This piece carries a steering servo's torque to the horn. Heights are from its lower end.
- Bearings: 5 x 9 x 3 from 0, and 6 x 10 x 3 from 13.2. A 6 x 0.8 O-ring rubs on it at 16.2 to 17.2, often wet.
- A 12-tooth pinion, module 0.4, shift +0.35, drives it at 10.4 mm centres, with teeth from 6.45 to 10.7. Backlash is to be 0.03.
- Above that, a wheel 13.6 across turns on the pinion's axis.
- The horn needs a 25-tooth spline, 5.98 across, ending at 22, and an M3 x 8 screw.
- A 3 mm potentiometer shaft, its flat 0.8 from its axis and facing the pinion at neutral, enters to 5.5 and must follow without play.
- Case shoulders, 72 degrees either side of the pinion's direction, reach inward to radius 5.35 from 10.7 up. They must stop it just beyond 90 degrees each way.
- Stall: 1.04 N m, 52 N on the horn. 30,000 a year.

Spline, flatted socket and stop belong in one piece, and cutting each of them 30,000 times a year would be slow. Metal injection moulding forms them together. Stainless 420 hardens for the teeth and journals and resists rust under the wet O-ring.

Sintering holds only 0.05 mm, more than the backlash. So the 40 teeth, 3.8 mm wide with a shift of -0.35, are hobbed, and the journals are ground after hardening.

The lug is a sector of 20 degrees on top of the wheel, opposite the pinion at neutral, and meets the shoulders at 98 degrees. It bears on 1.85 x 2.2 mm, about 41 MPa at stall.

Three ribs in the socket bite 0.04 mm into the potentiometer's shaft and take up all play. The socket ends at 6.2 and the M3 drilling at 10.8, so solid metal remains between them. Below the spline, its gaps run out up a ramp that leads the O-ring onto the journal.

CAD program (CadQuery, mm):

```python
"""Output gear."""

from math import acos, cos, degrees, pi, radians, sin, sqrt, tan
import cadquery as cq

DRAFT = 0.5


class Teeth:
    def __init__(self, count, module, shift, backlash=0.015):
        self.count = count
        self.module = module
        self.shift = shift
        self.backlash = backlash  # taken off each tooth

    @property
    def pitch_r(self):
        return self.module * self.count / 2

    @property
    def base_r(self):
        return self.pitch_r * cos(radians(PRESSURE_ANGLE))

    @property
    def tip_r(self):
        return self.pitch_r + self.module * (1 + self.shift)

    @property
    def root_r(self):
        return self.pitch_r - self.module * (1.25 - self.shift)


PRESSURE_ANGLE = 20
OUTPUT_WHEEL = Teeth(40, 0.4, -0.35)
OUTPUT_WHEEL_Z = (27.6, 31.4)
EDGE = 0.15
SPLINE_TEETH, SPLINE_D, SPLINE_ROOT_D, SPLINE_LAND = 25, 5.98, 5.3, 0.14
SPLINE_Z, SPLINE_END_D, SPLINE_LEAD = (38.7, 43), 5.1, 0.8
SPLINE_RUN_OUT = 0.7  # the gaps run out up a ramp, which leads the O-ring onto the journal
HORN_SCREW_D = 3
TAP_DEPTH, TAP_DRILL_D, TAP_DRILL_DEPTH = 9, 2.5, 10.5
UPPER_BEARING, UPPER_BEARING_Z = (6, 10, 3), 34.2  # MR106: bore, outside, width
LOWER_BEARING, LOWER_BEARING_Z = (5, 9, 3), 21
SHOULDER = 0.4
END_FLOAT = 0.1
LUG_R, LUG_HALF, LUG_TOP = (4.8, 7.2), 10, 33.9  # the output gear's stop lug: radii, half its angle and its top
POT_SHAFT_D = 3
POT_FLAT = 0.8
POT_SOCKET_Z = 27.2
POT_PLAY = 0.1
POT_RIB_D, POT_RIB_Y, POT_RIB_BITE = 0.6, 0.8, 0.04  # three ribs in the socket bite into the shaft, so that it has no backlash


def level(z):
    return cq.Workplane("XY", origin=(0, 0, z))


def span(heights):
    return heights[1] - heights[0]


def slope(height, angle=DRAFT):
    return height * tan(radians(angle))


def turned(*profile):
    """A round piece, from the (diameter, z) corners of its half section."""
    return cq.Workplane("XZ").polyline([(d / 2, z) for d, z in profile]).close().revolve(360, (0, 0, 0), (0, 1, 0))


def polar(r, angle):
    return r * cos(radians(angle)), r * sin(radians(angle))


def half_tooth(teeth, r):
    """Half the angle that an involute tooth takes at radius r, in degrees."""
    alpha = radians(PRESSURE_ANGLE)
    at_r = acos(min(1, teeth.base_r / r))
    thickness = teeth.module * (pi / 2 + 2 * teeth.shift * tan(alpha)) - teeth.backlash
    return degrees(thickness / (2 * teeth.pitch_r) + tan(alpha) - alpha - tan(at_r) + at_r)


def flank(teeth, inner, outer):
    """Radius and half angle along a flank: straight up to the base circle, then involute."""
    radii = [inner] + [teeth.base_r + (outer - teeth.base_r) * k / 6 for k in range(7)]
    return [(r, half_tooth(teeth, r)) for r in radii]


def toothed(teeth, z):
    """The outline of a spur gear with a tooth on +X."""
    inner, outer, pitch = teeth.root_r, teeth.tip_r, 360 / teeth.count
    side = flank(teeth, inner, outer)
    outline = level(z).moveTo(*polar(inner, -side[0][1]))
    for k in range(teeth.count):
        middle = k * pitch
        rise, fall = ([polar(r, middle + way * half) for r, half in side] for way in (-1, 1))
        outline = (
            outline.spline(rise[1:], includeCurrent=True)
            .threePointArc(polar(outer, middle), fall[-1])
            .spline(fall[-2::-1], includeCurrent=True)
            .threePointArc(polar(inner, middle + pitch / 2), polar(inner, middle + pitch - side[0][1]))
        )
    return outline.close()


def on_output(z):
    """A height in the servo, measured on the output gear from its lower end."""
    return z - LOWER_BEARING_Z


def pot_flat(z, play):
    """The section of the potentiometer's shaft, with its flat toward +X."""
    r, x = POT_SHAFT_D / 2 + play, POT_FLAT + play
    y = sqrt(r**2 - x**2)
    return level(z).moveTo(x, -y).lineTo(x, y).threePointArc((-r, 0), (x, -y)).close()


LOWER_JOURNAL = 0, LOWER_BEARING[2]
UPPER_JOURNAL = on_output(UPPER_BEARING_Z - END_FLOAT), on_output(SPLINE_Z[0])


def output_shaft():
    """Journals, shoulders, spline and the socket for the potentiometer."""
    low, high = LOWER_BEARING[0], UPPER_BEARING[0]
    under, over, root, end = (on_output(z) for z in (*OUTPUT_WHEEL_Z, *SPLINE_Z))
    pitch, land = 360 / SPLINE_TEETH, degrees(SPLINE_LAND / SPLINE_D)
    tooth = [(SPLINE_ROOT_D, land - pitch / 2), (SPLINE_D, -land), (SPLINE_D, land), (SPLINE_ROOT_D, pitch / 2 - land)]
    shaft = (
        level(root)
        .polyline([polar(d / 2, k * pitch + angle) for k in range(SPLINE_TEETH) for d, angle in tooth])
        .close()
        .extrude(end - root, taper=DRAFT)
        .intersect(turned((0, root), (high + 1, root), (high, end - SPLINE_LEAD), (SPLINE_END_D, end), (0, end)))
    )
    # Shoulders, and journals that are a push fit in the bearings, so that the top cover lifts off
    shaft = shaft.union(
        turned((0, 0), (low - 4 * EDGE, 0), (low, 2 * EDGE), (low, LOWER_JOURNAL[1]), (low + 2 * SHOULDER, LOWER_JOURNAL[1]),
               (low + 2 * SHOULDER + 0.1, under), (high + 2 * SHOULDER + 0.1, over), (high + 2 * SHOULDER, UPPER_JOURNAL[0]),
               (high, UPPER_JOURNAL[0]), (high, root), (SPLINE_ROOT_D - 0.1, root + SPLINE_RUN_OUT), (0, root + SPLINE_RUN_OUT))
    )
    shaft = shaft.cut(pot_flat(0, POT_PLAY).extrude(on_output(POT_SOCKET_Z)))
    mouth = shaft.faces("<Z").val().innerWires()[0]
    shaft = shaft.newObject(mouth.Edges()).chamfer(EDGE)
    off = POT_RIB_D / 2 - POT_RIB_BITE
    ribs = (
        level(2 * EDGE)
        .pushPoints([(POT_FLAT + off, -POT_RIB_Y), (POT_FLAT + off, POT_RIB_Y), (-POT_SHAFT_D / 2 - off, 0)])
        .circle(POT_RIB_D / 2)
        .extrude(on_output(POT_SOCKET_Z) - 2 * EDGE)
    )
    return shaft.union(ribs)


def stop_lug():
    """A sector on top of the output wheel, opposite the mesh at neutral.."""
    bottom, top = on_output(OUTPUT_WHEEL_Z[1]), on_output(LUG_TOP)
    inner, outer = LUG_R
    lean = slope(top - bottom)
    ring = turned((2 * inner, bottom), (2 * outer, bottom), (2 * (outer - lean), top), (2 * (inner + lean), top))
    sector = (
        level(bottom)
        .polyline([(0, 0), *[polar(2 * outer, 180 + way * LUG_HALF) for way in (-1, 1)]])
        .close()
        .extrude(top - bottom, taper=DRAFT)
    )
    return ring.intersect(sector)


end = on_output(SPLINE_Z[1])
screw_hole = turned(
    (0, end), (HORN_SCREW_D + 0.4, end), (HORN_SCREW_D, end - 0.2), (HORN_SCREW_D, end - TAP_DEPTH),
    (TAP_DRILL_D, end - TAP_DEPTH), (TAP_DRILL_D, end - TAP_DRILL_DEPTH),
    (TAP_DRILL_D - 2 * slope(0.7, 59), end - TAP_DRILL_DEPTH - 0.7), (0, end - TAP_DRILL_DEPTH - 0.7),
)
result = (
    output_shaft()
    .union(toothed(OUTPUT_WHEEL, on_output(OUTPUT_WHEEL_Z[0])).extrude(span(OUTPUT_WHEEL_Z)))
    .union(stop_lug())
    .cut(screw_hole)
)
```
